A drone's landing legs are tied together in pairs by crossbars, and this part joins a bar's end to a leg without a hole in the leg. The leg is a painted tube of 25 mm diameter; the bar's end is pressed flat, 3 mm thick and 24 mm wide, with a 4.5 mm hole 27 mm from the leg's axis, and it crosses the leg 18° off square. Standing fully loaded, a leg pulls on the bar with up to 90 N, and rough landings add shocks; mud, stubble and farm chemicals reach the joint, and 1,600 are needed a year.

The leg must stay undrilled, so the part grips by friction: a band round the tube with two ears that one M4 bolt draws shut on the bar's flat end. A single bolt also lets the bar sit at its 18°.

The band is annealed 304 stainless, 0.8 mm thick, which withstands the wet. To pass the leg its ears must part by 22 mm, far more than it can spring, so it is bent open once and squeezed shut round the leg before the bolt goes in. It is laser-cut from strip, its ears are bent and its loop is rolled, so it needs no press tool; then it is painted. It is 25 mm wide, to cover the bar's 24 mm. Beside the bolt hole each ear keeps 20.5 × 0.8 = 16 mm², so 45 N per ear is under 3 MPa there. Bending counts for more: the loop's flank lies 10.8 mm to the side of the ear, and as bolt and leg keep both from turning, each end of that step takes about 45 × 10.8 / 2 = 243 N mm. On 25 × 0.8² / 6 = 2.67 mm³ that is 91 MPa, and the steel yields at about 205 MPa. So the band bears about twice the standing pull; a harder shock leaves it bent, though still bolted round the leg.

The loop closes to a 24.6 mm bore, 0.4 mm under the tube, so it is tight on the leg when the ears reach the 3 mm bar. The ears end 34 mm from the leg's axis with 5 mm rounded corners.

The model, in CadQuery:

```python
"""Leg clamp. A band that is bent open to pass over the leg; its ears are drawn shut on the crossbar's flat end."""

import math
import cadquery as cq

CLEAR = {3: 3.4, 4: 4.5, 5: 5.5}
BEND_R = 2
BAR_WALL = 1.5
BAND_T, BAND_WIDTH, BAND_BORE, BAND_OPEN, BAND_BOLT, BAND_EAR = 0.8, 25, 24.6, 20, 27, 34


def sin(angle):
    return math.sin(math.radians(angle))


def cos(angle):
    return math.cos(math.radians(angle))


def band_sizes():
    """The flat between a leg clamp's loop and the bend of an ear, and where the ear begins."""
    reach = BAND_BORE / 2 + BAND_T + BEND_R
    neck = (reach * sin(BAND_OPEN) - BAR_WALL - BAND_T - BEND_R) / cos(BAND_OPEN)
    return neck, reach * cos(BAND_OPEN) + neck * sin(BAND_OPEN)


(neck, root), r, ear = band_sizes(), (BAND_BORE + BAND_T) / 2, BAR_WALL + BAND_T / 2
x, y = r * cos(BAND_OPEN), r * sin(BAND_OPEN)
bend_x, bend_y = x + neck * sin(BAND_OPEN), y - neck * cos(BAND_OPEN)

path = (
    cq.Workplane("XY")
    .moveTo(BAND_EAR, ear)
    .lineTo(root, ear)
    .tangentArcPoint((bend_x, bend_y), relative=False)
    .lineTo(x, y)
    .threePointArc((-r, 0), (x, -y))
    .lineTo(bend_x, -bend_y)
    .tangentArcPoint((root, -ear), relative=False)
    .lineTo(BAND_EAR, -ear)
)
bolt = cq.Workplane("XZ", origin=(BAND_BOLT, 0, 0)).circle(CLEAR[4] / 2).extrude(5, both=True)

result = (
    cq.Workplane("YZ", origin=(BAND_EAR, ear, 0))
    .rect(BAND_T, BAND_WIDTH)
    .sweep(path)
    .edges("|Y and >X")
    .fillet(5)
    .cut(bolt)
)
```
